Design the fork that ends a robot's forearm: it carries the tilting wrist and two servo motors. 400 a year, IP54, as light as you can.

Datum: the tilt axis (y) at the forearm's centre line; x runs back.
- Forearm: face at x 260, bore 72 H7, twelve M5 on a 100 circle, a 6 mm pin. Leads enter through the middle.
- Tilt reducer: 66 mm body from y 35 to 50, flange 84 mm across and 8 mm thick with its seat at y 50, eight M4 on a 76 circle.
- Support bearing carrier on the other side: 66 mm bore, the same screws, face at y -58.
- Motors: 60 mm square, 122 long with plugs, lying across at x 130 and 197.5. Each is inserted from its own side, on a plate with four M4 at ±17, ±41.
- Covers close both sides at y ±58, with 25 to 31 mm of room under them.
- Earth: the wire from the forearm ends on an M5 screw in the face at y -58, under the cover.

The wrist's nose is 91 mm across from 68 to 86 mm ahead of the tilt axis, 87 mm across from there to 102 mm, and swings ±125°. Two grease bosses on it, one above and one below, stand out to 49 mm from its centre line, 56 to 66 mm ahead of the tilt axis. Peak torque: tilt 74 N m, roll 210 N m.

The torques are small for a part of this size; room and weight shape it. It is a sand casting in A356 with two cores, one for the slot in which the wrist swings and one for the motor bay.

The slot is 94 mm wide, 1.5 mm more than the nose on each side, which leaves cheeks of 11 mm. It runs back to x 80 in the middle and 102 at the edges, because at 125° the nose's front rim comes back to about x 94, some 59 mm off the centre line. A wall of about 7 mm parts slot and bay.

An 11 mm cheek would hold the tilt reducer's body over only 3 mm. A boss on its inner face, out to y 35.5, makes the 66 mm bore 14.5 mm long.

The bay has a window in each side, 68 mm high, so that each 60 mm motor goes in from its own side. Both side faces are machined flat for covers and motor plates. At the back a 4 mm spigot centres the fork in the forearm, and the leads come in through a 52 mm bore.

The part in CadQuery (millimetres):

```python
"""Wrist fork."""

import math
import cadquery as cq

FORE_LENGTH = 1010
LEAD_IN = 0.8
PLAY = 0.04  # off the diameter of a spigot that slides into an H7 seat; the bought ones are h7
PITCH = {4: 0.7, 5: 0.8}


def polar(r, angle):
    return r * math.cos(math.radians(angle)), r * math.sin(math.radians(angle))


def spread(count, start=0):
    return [start + 360 * k / count for k in range(count)]


def ring(diameter, angles):
    return [polar(diameter / 2, a) for a in angles]


def corners(x, y):
    return [(x, y), (-x, y), (-x, -y), (x, -y)]


LINK_DOWEL = (6, 14)
MARK_D = 3  # zero marks
WAVE_BODY = 66
WAVE_FLANGE = 84
WAVE_CIRCLE = 76
WAVE_SEAT = 21
WAVE_REAR = 29
WAVE_BOLTS = spread(8, 22.5)

TUBE_END = -750
NECK_CIRCLE = 100
NECK_BOLTS = [a + b for a in spread(4) for b in (-18, 0, 18)]
NECK_PILOT = 72
FORK_END = FORE_LENGTH + TUBE_END
FORK_R, FORK_HALF, FORK_TAIL, FORK_NECK = 55, 58, ((218, 55), (250, 48)), 55
SLOT_HALF, SLOT_END, HUB_R, HUB_Y = 47, [(102, 57), (80, 22)], 44, 35.5
BAY, BAY_WINDOW, BAY_HALF = [(87, 20), (105, 49), (212, 49), (232, 42)], [(88, 20), (96, 34), (231, 34)], 43
FORK_BORE, FORK_FLARE, FORK_SPIGOT = 52, 40, 4
WRIST_SCREWS = [(-49, 0)] + [(x, s * z) for x, z in ((4, 49), (130, 49), (239, 42)) for s in (-1, 1)]
BELT_PITCH = 5
PULLEY_TEETH = 28
BELTS = {1: 535, -1: 400}  # pitch length on the +y side (axis 5) and the -y side (axis 6)
MOTOR_X = {side: (length - PULLEY_TEETH * BELT_PITCH) / 2 for side, length in BELTS.items()}
MOUNT_SCREWS = corners(17, 41)
SIDES = {side: cq.Plane((0, side * FORK_HALF, 0), (1, 0, 0), (0, side, 0)) for side in (1, -1)}
MOUNTS = {side: cq.Plane((MOTOR_X[side], side * FORK_HALF, 0), (1, 0, 0), (0, side, 0)) for side in (1, -1)}
SEAT_5 = cq.Plane((0, WAVE_REAR + WAVE_SEAT, 0), (1, 0, 0), (0, 1, 0))
NECK_FACE = cq.Plane((FORK_END, 0, 0), (0, 1, 0), (1, 0, 0))


def mirrored(half):
    """A closed outline from its +z half."""
    return half + [(x, -z) for x, z in half[::-1]] + half[:1]


def drilled(on, spots, d, depth, core, core_depth):
    """Threads are plain, at the major diameter; blind holes end in the drill's point."""
    r, core_r = d / 2, core / 2
    tool = (
        cq.Workplane("XZ")
        .polyline([(0, 1), (r, 1), (r, -depth), (core_r, -depth), (core_r, -core_depth), (0, -core_depth - 0.6 * core_r)])
        .close()
        .revolve(360, (0, 0, 0), (0, 1, 0))
        .val()
    )
    return cq.Workplane(on).pushPoints(spots).eachpoint(lambda loc: tool.moved(loc), True)


def tapped(on, spots, d, depth):
    return drilled(on, spots, d, depth, round(d - PITCH[d] + 0.04, 1), depth + 2.5 * PITCH[d])


def wrist_outline(grow=0):
    (x0, _), (x1, z1) = FORK_TAIL
    r = FORK_R + grow
    return (
        cq.Sketch()
        .segment((0, -r), (x0, -r))
        .segment((x1 + grow, -z1 - grow))
        .segment((x1 + grow, z1 + grow))
        .segment((x0, r))
        .segment((0, r))
        .arc((0, r), (-r, 0), (0, -r))
        .assemble()
        .vertices("not <X")
        .fillet(14 + grow)
    )


# casting, with its neck and spigot turned
fork = (
    cq.Workplane("XZ")
    .placeSketch(wrist_outline(1.2))
    .extrude(FORK_HALF, taper=1.2)
    .mirror("XZ", union=True)
)
r, tip = (NECK_PILOT - PLAY) / 2, FORK_END + FORK_SPIGOT
neck = (
    cq.Workplane("XY")
    .polyline([(210, 0), (210, FORK_NECK), (FORK_END, FORK_NECK), (FORK_END, r), (tip - LEAD_IN, r), (tip, r - LEAD_IN), (tip, 0)])
    .close()
    .revolve(360, (0, 0, 0), (1, 0, 0))
)
stud = (
    cq.Workplane("XZ", origin=(238, 0, 0))
    .polyline([(0, -63), (8, -63), (8 + 14 * math.tan(math.radians(10)), -49), (0, -49)])
    .close()
    .revolve(360, (0, 0, 0), (0, 1, 0))
)
fork = (
    fork.union(neck)
    .union(stud)
    .edges(cq.selectors.BoxSelector((225, -12, -58), (251, 12, -50), boundingbox=True))
    .fillet(3)
)

# slot, with the hub standing in it
slot = (
    cq.Workplane("XZ")
    .placeSketch(
        cq.Sketch()
        .polygon(mirrored([(-80, SLOT_END[0][1]), *SLOT_END]))
        .vertices("not(<X or >X)")
        .fillet(30)
    )
    .extrude(SLOT_HALF, taper=1)
    .mirror("XZ", union=True)
)
hub_height = SLOT_HALF - HUB_Y + 1
hub = (
    cq.Workplane("XY")
    .polyline([
        (0, HUB_Y),
        (HUB_R, HUB_Y),
        (HUB_R + hub_height * math.tan(math.radians(3)), HUB_Y + hub_height),
        (0, HUB_Y + hub_height),
    ])
    .close()
    .revolve(360, (0, 0, 0), (0, 1, 0))
)
fork = fork.cut(slot.cut(hub))

# motor bay, its windows and the bore through the neck
bay = (
    cq.Workplane("XZ", origin=(0, BAY_HALF, 0))
    .placeSketch(cq.Sketch().polygon(mirrored(BAY)).vertices().fillet(4))
    .extrude(2 * BAY_HALF)
)
window = (
    cq.Workplane("XZ", origin=(0, FORK_HALF + 2, 0))
    .placeSketch(cq.Sketch().polygon(mirrored(BAY_WINDOW)).vertices().fillet(4))
    .extrude(2 * (FORK_HALF + 2))
)
neck_bore = (
    cq.Workplane("XY")
    .polyline([(220, 0), (220, FORK_FLARE), (233, FORK_FLARE), (254, FORK_BORE / 2), (tip + 10, FORK_BORE / 2), (tip + 10, 0)])
    .close()
    .revolve(360, (0, 0, 0), (1, 0, 0))
)
fork = fork.cut(bay.union(window).union(neck_bore))

# seats of the two drives; the body diameter is H7 and has a lead-in
body_r, flange_r, seat_y = WAVE_BODY / 2, (WAVE_FLANGE + 0.6) / 2, FORK_HALF - (WAVE_REAR - WAVE_SEAT)
seats = (
    cq.Workplane("XY")
    .polyline([
        (0, -FORK_HALF - 2),
        (body_r + LEAD_IN, -FORK_HALF - 2),
        (body_r + LEAD_IN, -FORK_HALF),
        (body_r, -FORK_HALF + LEAD_IN),
        (body_r, seat_y - LEAD_IN),
        (body_r + LEAD_IN, seat_y),
        (flange_r, seat_y),
        (flange_r, FORK_HALF + 2),
        (0, FORK_HALF + 2),
    ])
    .close()
    .revolve(360, (0, 0, 0), (0, 1, 0))
)
fork = fork.cut(seats)

fork = fork.cut(tapped(SEAT_5, ring(WAVE_CIRCLE, WAVE_BOLTS), 4, 9))
fork = fork.cut(tapped(SIDES[-1], ring(WAVE_CIRCLE, WAVE_BOLTS), 4, 6.5))
for side in (1, -1):
    fork = fork.cut(tapped(SIDES[side], WRIST_SCREWS, 4, 7.5))
    fork = fork.cut(tapped(MOUNTS[side], MOUNT_SCREWS, 4, 9))

fork = fork.cut(tapped(NECK_FACE, ring(NECK_CIRCLE, NECK_BOLTS), 5, 11.5))
dowel_d, dowel_depth = LINK_DOWEL[0], LINK_DOWEL[1] / 2
fork = fork.cut(drilled(NECK_FACE, ring(NECK_CIRCLE, [-45]), dowel_d, dowel_depth, dowel_d - 0.2, dowel_depth + 1.5))
fork = fork.cut(tapped(SIDES[-1], [(190, 42)], 5, 8))  # earth, under the cover

# a half-round notch in an edge; it is in line with its mate when the joint stands at zero
mark = (
    cq.Workplane(SIDES[1])
    .center(-FORK_R - 0.6, 0)
    .circle(MARK_D / 2)
    .extrude(-(FORK_HALF - SLOT_HALF + 1))
)
fork = fork.cut(mark)

result = fork
```
